- Removable cover over the service room in an air shower's wall, above the filters. One person takes it off from the chamber.
- Free wall area: 930 wide, 378 high, with the ceiling as its upper limit. The face stands 10 in front of the posts.
- From the middle of that area, six M4 nuts lie at 0 and ±450 across, ±170 up, each up to 1.4 out of place. Their screws have 6 mm shoulders and 14 mm heads.
- Two fixed hooks, 600 apart, are to hold it while it is unscrewed. Each has an upturned nose 40 wide, 1 thick and 5 high, its front 5 behind the panel's face. The ledge behind the nose lies 181.3 above the middle.
- Rubber seals, 11 high, work in a gap of 8.8 behind the sheet.
- No air pressure behind it. Wiped with 70% isopropanol.
- 360 a year.

The room behind has no fan pressure, so a plain folded tray is stiff enough without ribs. It measures 926 x 366 x 10 and is laser cut and folded from 1.2 mm stainless 304, at about 3.4 kg.

The height follows from the hooks. To come off, the panel must rise 5 mm over their noses, so I leave 6 under the ceiling.

The top edge has two slots, 44 x 3. Each is 4 longer than its hook, which leaves the panel over 1 mm of play each way sideways. Across the edge, a slot gives the 1 mm nose 1.8 of room behind it. The unscrewed panel can therefore follow its seals outward for 1.8 of their 2.2 mm, and still hang. As drawn, its edge floats 0.5 above the ledges. The screws set only how far it stands off the posts: their holes have more play than that 0.5, so the screwed panel can still rest on its hooks, 0.5 low.

The 9 mm screw holes give 1.5 each way round the shoulders, which covers nuts 1.4 off. For a nut that lies 1.4 high, the panel has to be lifted 0.4 off its hooks while the screw goes in.

CAD program (build123d, mm):

```python
"""Upper panel, from the middle of its face: x across, y up, z into the wall."""

import math
from itertools import cycle, pairwise
from build123d import *

DEPTH = 2000
HEIGHT = 2050
ROOF = 70
CEILING = HEIGHT - ROOF
THIN = 1.0
SKIN = 1.2
FIT = 0.2
BASE_T = 2
FRAME_D = 70
BAY_Y = (DEPTH / 2 - FRAME_D) / 2
LOW_SEAM = 555
HIGH_SEAM, SEAM_GAP, LIFT_GAP = 1605, 2, 6  # the gap over a panel lets it be lifted off its hooks
PANEL_W, PANEL_D, SCREW_IN = 2 * (BAY_Y - SEAM_GAP), 10, 13
LOWER_H, NOZZLE_H, UPPER_H = LOW_SEAM - BASE_T - SEAM_GAP - LIFT_GAP / 2, HIGH_SEAM - LOW_SEAM - LIFT_GAP, CEILING - HIGH_SEAM - 1.5 * LIFT_GAP
PANEL_HOLE = 9
SCREW_ROWS = {LOWER_H: 2, NOZZLE_H: 4, UPPER_H: 2}
HOOK_PITCH = 600
HOOK_SLOT = (44, 3)
HOOK_OUT = 4
X, Y, Z = Vector(1, 0, 0), Vector(0, 1, 0), Vector(0, 0, 1)
ABOVE = (Align.CENTER, Align.CENTER, Align.MIN)
HANDS = (-1, 1)  # the two sides of the middle


def facing(way, x=0, y=0, z=0):
    """A place whose z axis points the given way."""
    return Location(Plane((x, y, z), x_dir=Y if way.X else X, z_dir=way))


def corners(along_x, along_y):
    return [Pos(i * along_x / 2, j * along_y / 2) for i in HANDS for j in HANDS]


def holes(places, d, depth):
    with Locations(*places):
        Hole(d / 2, depth)


def strip(start, heading, steps, t):
    """Section of a bent sheet. One face follows the steps, each a length or (radius, turn); the metal lies to its left."""
    at, way = Vector(*start), X.rotate(Axis.Z, heading)
    with BuildSketch() as section:
        with BuildLine():
            Line(at, at + Z.cross(way) * t)
            for step in steps:
                faces = (at, at + Z.cross(way) * t)
                if isinstance(step, tuple):
                    radius, turn = step
                    centre = at + Z.cross(way) * math.copysign(radius, turn)
                    for point in faces:
                        ThreePointArc(*[centre + (point - centre).rotate(Axis.Z, turn * k / 2) for k in range(3)])
                    at, way = centre + (at - centre).rotate(Axis.Z, turn), way.rotate(Axis.Z, turn)
                else:
                    for point in faces:
                        Line(point, point + way * step)
                    at += way * step
            Line(at, at + Z.cross(way) * t)
        make_face()
    return section.sketch


def folded(points, t, *radii):
    """The same, from the sharp corners of that face and their inside radii, which are one thickness if left out."""
    legs = [Vector(*b) - Vector(*a) for a, b in pairwise(points)]
    steps, used = [], 0
    for (leg, after), radius in zip(pairwise(legs), cycle(radii or [t])):
        turn = math.atan2(leg.cross(after).Z, leg.dot(after))
        r = radius + t * (turn > 0)
        setback = r * abs(math.tan(turn / 2))
        steps += [leg.length - used - setback, (r, math.degrees(turn))]
        used = setback
    return strip(points[0], math.degrees(math.atan2(legs[0].Y, legs[0].X)), [*steps, legs[-1].length - used], t)


def tray(length, width, depth, t, ledge=0):
    """A sheet on z = 0 with four edges folded up and its corners relieved; ledge deepens the edge at -y."""
    with BuildPart() as piece:
        Box(length - 6 * t, width - 6 * t, t, align=ABOVE)
        for k, (span, run, high) in enumerate([(length, width, depth), (width, length, depth), (length, width, depth), (width, length, ledge or depth)]):
            extrude(Plane.XZ.rotated((0, 0, 90 * k)) * folded([(span / 2 - 3 * t, 0), (span / 2, 0), (span / 2, high)], t), run / 2 - t - FIT, both=True)
        with Locations(*corners(length, width)):
            Box(6 * t, 6 * t, 6 * t, mode=Mode.SUBTRACT)
    return piece.part


def panel_screws(height):
    """Screws of a wall panel, from its middle: a column at each side, and one in the middle of top and bottom."""
    side, top, rows = PANEL_W / 2 - SCREW_IN, height / 2 - SCREW_IN, SCREW_ROWS[height]
    return [(s * side, top * (2 * k / (rows - 1) - 1)) for s in HANDS for k in range(rows)] + [(0, -top), (0, top)]


height = UPPER_H
screws = None

with BuildPart() as piece:
    add(tray(PANEL_W, height, PANEL_D, SKIN))
    holes([Pos(*screw) for screw in screws or panel_screws(height)], PANEL_HOLE, SKIN)
    with BuildSketch(*[facing(Y, s * HOOK_PITCH / 2, height / 2, PANEL_D - HOOK_OUT - THIN - FIT + HOOK_SLOT[1] / 2) for s in HANDS]):
        SlotOverall(*HOOK_SLOT)
    extrude(amount=-SKIN, mode=Mode.SUBTRACT)

result = piece.part
```
